- Carries the camera's cable socket on a carriage that runs up and down the front of a column.
- Datum: the column's centre plane (distances to the left) and its back face (depths forward).
- Carriage: left flank at 45 mm, from depth 34 forward, 110 mm long with its end plates. Two M4 threads at depth 46, each 14 mm from the middle of its length.
- Fixed brackets on the column reach 60.5 mm out, between depths 0 and 12. The part passes them on every stroke.
- Socket: 10 mm across, 32 long, upright near the carriage's top end, level with the column's back, where its lead hangs. A clip holds it with one M4 screw 20 mm from the socket's axis.
- Load: socket and lead, under 1 N, plus a hand pushing in the plug.
- 100 a year.

The socket belongs at the column's back but the fixing is at the front, with brackets in between, so the sheet has to step round them. I bend 1.5 mm steel to a Z. One leg lies on the carriage's flank from depth 34 to 56. A step takes it out to 63 mm, and a wall runs back to depth 0. The wall clears the fixed brackets by 2.5 mm.

That gap leaves no room to hold a loose nut, so the clip's screw goes into a pressed-in clinch nut in a 5.4 mm hole. The hole is at depth 20, which puts the socket at depth 0 and keeps the nut forward of the brackets' edge at 12. It lies 47 mm above the middle, near the top end, with its centre 8 mm from the sheet's end. An M4 clinch nut needs about 7, or the edge bulges and the nut holds less; a hole 2 mm higher would leave it only 6.

The bracket is as long as the carriage, 110 mm. It is laser cut, bent and zinc plated, with no tooling.

The model, in CadQuery:

```python
"""Tool bracket. x runs down from the middle of the carriage's length, y to the right from the column's centre plane, z forward from its back face.
It reaches round the fixed brackets and carries the camera's socket."""

import cadquery as cq

CARRIAGE_WIDTH = 90
CARRIAGE_LOW = 34
PLATE_LENGTH = 110
FLANK_SCREWS = 28
FLANK_Z = 46
BRACKET_T, BRACKET_REACH, BRACKET_FRONT, BRACKET_BACK = 1.5, 63, 56, 0
SOCKET_D = 10
SOCKET_X = -47  # 8 from the sheet's end: an M4 clinch nut needs about 7
SOCKET_Z = 0
CLINCH_D = 5.4
SOCKET_CLIP = (SOCKET_D, 4, 20, 9)
CLEARANCE = {3: 3.4, 4: 4.5, 5: 5.5, 6: 6.6, 8: 9}


def across(size):
    return -size / 2, size / 2


def drill(y, points, d, depth):
    """Cutters through (x, z), going down from y."""
    return cq.Workplane("XZ", origin=(0, y, 0)).pushPoints(points).circle(d / 2).extrude(depth)


SOCKET_NUT_Z = SOCKET_Z + SOCKET_CLIP[2]

t, flank, wall = BRACKET_T, -CARRIAGE_WIDTH / 2, -BRACKET_REACH
section = [(flank, BRACKET_FRONT), (flank, CARRIAGE_LOW, 2 * t), (wall, CARRIAGE_LOW, t), (wall, BRACKET_BACK), (wall - t, BRACKET_BACK),
           (wall - t, CARRIAGE_LOW + t, 2 * t), (flank - t, CARRIAGE_LOW + t, t), (flank - t, BRACKET_FRONT)]
bracket = cq.Workplane("YZ").polyline([p[:2] for p in section]).close().extrude(PLATE_LENGTH / 2, both=True)
for y, z, radius in (p for p in section if len(p) == 3):
    bracket = bracket.edges(cq.selectors.NearestToPointSelector((0, y, z))).fillet(radius)

bracket = bracket.cut(drill(flank, [(x, FLANK_Z) for x in across(FLANK_SCREWS)], CLEARANCE[4], t))
bracket = bracket.cut(drill(wall, [(SOCKET_X, SOCKET_NUT_Z)], CLINCH_D, t))

result = bracket
```
